A slider with magnets inside it runs on a polished stainless tube, 18.0 outside as drawn. Two plain bearings, one near each end, carry it. They see up to 30 N from the table plus about 35 N of magnetic side pull, at 400 mm/s, with a little grease.

The bearing sits in an aluminium seat of 21.0 diameter and 6.5 length. On one side is a shoulder with an 18.5 hole, on the other a soft wiper. The magnets' holes are 18.9, and they must never touch the tube. The slider must not seize at -20 C, nor at 70. Make it for 6,000 a year.

Cold decides the bore. Acetal shrinks more than the steel tube: (110 - 17) × 10⁻⁶ × 18 × 40 = 0.07 mm between 20 and -20 C. I bore the ring to 18.15, so 0.08 of play is left for the drawn tube's tolerance. At room temperature the ring then shifts by 0.075 to one side on the tube. Its play in the seat adds 0.02, the seat's play in the slider 0.02 and the magnets' own 0.05, so the magnets move by up to 0.165, of the 0.45 that they have.

The load is light: 65 N over two rings of 18.15 × 6.3 mm is 0.28 MPa, which greased acetal carries without trouble.

The outside is 20.96, a slip fit in the seat, and the length of 6.3 leaves 0.2 for growth. An uneven wall would push the magnets off centre, so inside and outside are turned in one holding. All four edges are chamfered 0.3, to lead the ring into its seat and onto the tube. It needs no slit, as it goes in from the end.

CAD program (CadQuery, mm):

```python
"""Slider wear ring."""

import cadquery as cq

SLIP_PLAY = 0.04
EDGE = 0.3
BUSH_SEAT_D = 21
BUSH_L = 6.3
BUSH_ID = 18.15  # bored to run on the drawn tube; it shrinks 0.07 at -20 C
BUSH_OD = BUSH_SEAT_D - SLIP_PLAY

result = (
    cq.Workplane("XY")
    .circle(BUSH_OD / 2)
    .circle(BUSH_ID / 2)
    .extrude(BUSH_L)
    .edges("%CIRCLE")
    .chamfer(EDGE)
)
```
